The encoder board of a servo motor has to stand off the hot rear shield. Your part carries it.

With the shield's rear face as zero, the board's underside must lie at 8 mm; its sensor then reads a magnet whose face is at 5.2. The magnet's holder is 9 mm round and turns on the axis, and the sensing chips hang under the board around it. A rim on the shield, 42 mm inside and 4.5 high, surrounds the seat. The board is 44 mm round.

Three M3 screws pass from board to shield on a 36 mm circle at 60°, 180° and 300°. Two 2.5 mm dowels in the shield stand 11 mm high on that circle, at 95° and 325°, and centre the board.

The shield reaches 90 °C; the board adds up to 0.3 W. We need 3,000 a year.

Heat decides the material. I choose phenolic: it keeps its height under screws at 90 °C and conducts badly. The ring has about 630 mm² of section and is 8 mm high, so at 0.3 W/mK it resists some 40 K for each watt. An aluminium one would simply join the board to the shield. The steel screws pass more heat than the ring, though: with about 5 mm² each and 50 W/mK, the three resist only some 11 K for each watt over the same 8 mm, and ring and screws together under 9. The dowels add a little more. So the ring slows the heat but doesn't keep the board cool, and the board's parts must be rated for somewhat over 90 °C.

A plain ring is enough, turned from tube and drilled in a jig, with no mould to pay for. It is 41.9 outside, to drop into the 42 mm rim, and 30 inside, which leaves 10.5 mm round the magnet's holder for the chips.

The three screw holes are 3.4. On the 36 mm circle they keep about 1.3 mm of wall on each side, so the ring can't be much narrower.

The dowels pass through 2.9 mm holes, with 0.2 mm of play all round. They clock the seat loosely but don't centre it, so the board takes its centre from the shield and not from the plastic.

CAD program (build123d, mm):

```python
"""Encoder seat. The shield's rear face, the brief's zero, is z = 60 here; the board lies on z = 68."""

import math
from build123d import *

LEAD = 0.5
SEAM = 0.1  # play in the shield's rim, on the diameter
CLEAR = {3: 3.4, 4: 4.5, 5: 5.5}
BODY_END, SHIELD_T = 55, 5
SEAT_D, SEAT_BORE, SEAT_H = 42, 30, 8
ENCODER_CIRCLE = 36
GUIDE_D = 2.5
GUIDE_ANGLES = (205, 335)
SHIELD_END = BODY_END + SHIELD_T
ENCODER_AT = SHIELD_END + SEAT_H
SOCKET_ANGLE = 120
LUG_PLAY = 0.2
SEAT_OUTSIDE = [(SEAT_D - SEAM, SHIELD_END, LEAD), (SEAT_D - SEAM, ENCODER_AT)]
SEAT_INSIDE = [(SEAT_BORE, SHIELD_END), (SEAT_BORE, ENCODER_AT)]


def polar(radius, degrees):
    return radius * math.cos(math.radians(degrees)), radius * math.sin(math.radians(degrees))


def turn(point, degrees):
    c, s = polar(1, degrees)
    return point[0] * c - point[1] * s, point[0] * s + point[1] * c


def circle_of(diameter, count, start=0):
    return [polar(diameter / 2, start + 360 * k / count) for k in range(count)]


ENCODER_HOLES = circle_of(ENCODER_CIRCLE, 3, 60)
BOARD_GUIDES = [polar(ENCODER_CIRCLE / 2, angle) for angle in GUIDE_ANGLES]
GUIDE_HOLES = [turn(p, SOCKET_ANGLE) for p in BOARD_GUIDES]


def chamfered(corners):
    """The closed outline of (diameter, z[, chamfer]) corners as (radius, z) points."""
    points = [Vector(c[0] / 2, c[1]) for c in corners]
    outline = []
    for k, corner in enumerate(corners):
        if len(corner) == 2:
            outline.append(points[k])
        else:
            outline += [points[k] + (other - points[k]).normalized() * corner[2] for other in (points[k - 1], points[(k + 1) % len(points)])]
    return [(p.X, p.Y) for p in outline]


def half_section(outside, inside=None):
    inside = inside or [(0, outside[0][1]), (0, outside[-1][1])]
    with BuildSketch(Plane.XZ) as section:
        Polygon(*chamfered([*outside, *inside[::-1]]), align=None)
    return section.sketch


def rear_face(z):
    return Plane.XY.offset(z)


with BuildPart() as seat:
    revolve(half_section(SEAT_OUTSIDE, SEAT_INSIDE), Axis.Z)
    with Locations(rear_face(ENCODER_AT)):
        with Locations(*ENCODER_HOLES):
            Hole(CLEAR[3] / 2)
        with Locations(*GUIDE_HOLES):
            Hole(GUIDE_D / 2 + LUG_PLAY)

result = seat.part
```
